- Keeps chips and drips out of a gripper's guide slot while the jaw moves through it.
- Datum: the housing face, at the slot's middle.
- Slot 16 mm wide and 137 mm long, in a groove 20.4 mm wide and 0.3 mm deep.
- Each end enters a pocket 7.4 mm deep in an end plate, where two set screws clamp it 5.2 mm in.
- The jaw is 88 mm long. Its middle runs from +18 to −22 mm. In its central 38 mm the only way through is a channel 20.6 mm wide, 3.8 to 5 mm outside the datum. In each end of the jaw sits a wiper 3 mm thick, whose lip reaches 0.05 mm inside the datum and keeps the strip in its groove.
- The strip stands still and the jaw travels along it, a cycle every ten seconds over two shifts.
- Chips, coolant. 1,000 a year.

Every stroke bends the strip afresh, so it must stay elastic and must not rust: stainless spring band, cut to length, with its edges rounded. It needs no forming, because the bow arises when it is fitted.

A width of 20 mm covers the 16 mm slot with 2 mm on each side. Thickness and bend radius set the stress: 195,000 × 0.05 / 40 gives about 240 MPa for 0.1 mm bent to 40 mm, low for spring-hard 301.

The bow drops 4.2 mm, which brings the strip into the channel just under its roof. It has a 32 mm flat at the crest, slopes of 18 degrees and four 40 mm curves. Each half is 41.6 mm long, so the whole bow fits within the 88 mm jaw and the strip lies flat beyond it. The wipers begin 41 mm from the jaw's middle, so the last 0.6 mm of each half lies over a lip. It drops less than 0.01 mm there, and the lip leaves it 0.15 mm.

The ends reach 7.1 mm into the pockets, past the set screws' axes and 0.3 mm short of the bottom.

CAD program (CadQuery, mm):

```python
"""Cover strip."""

from math import radians, tan
import cadquery as cq

LENGTH = 137
END = LENGTH / 2
STRIP_W = 20
STRIP_T = 0.1
STRIP_GROOVE = 0.3
STRIP_TUCK = 7.1
BOW, BOW_FLAT, BOW_R, BOW_ANGLE = 4.2, 32, 40, 18  # the strip's elastic bow through the jaw, 240 MPa
CLOSED_X = 18

level, reach = STRIP_GROOVE - STRIP_T / 2, END + STRIP_TUCK
crest = BOW_FLAT / 2 + BOW_R * tan(radians(BOW_ANGLE / 2))
foot = crest + BOW / tan(radians(BOW_ANGLE))

path = cq.Wire.makePolygon([
    cq.Vector(-reach, 0, level),
    cq.Vector(CLOSED_X - foot, 0, level),
    cq.Vector(CLOSED_X - crest, 0, level - BOW),
    cq.Vector(CLOSED_X + crest, 0, level - BOW),
    cq.Vector(CLOSED_X + foot, 0, level),
    cq.Vector(reach, 0, level),
]).fillet(BOW_R)

strip = (
    cq.Workplane("YZ", origin=(-reach, 0, level))
    .rect(STRIP_W, STRIP_T)
    .sweep(path, transition="transformed")
)

result = strip
```
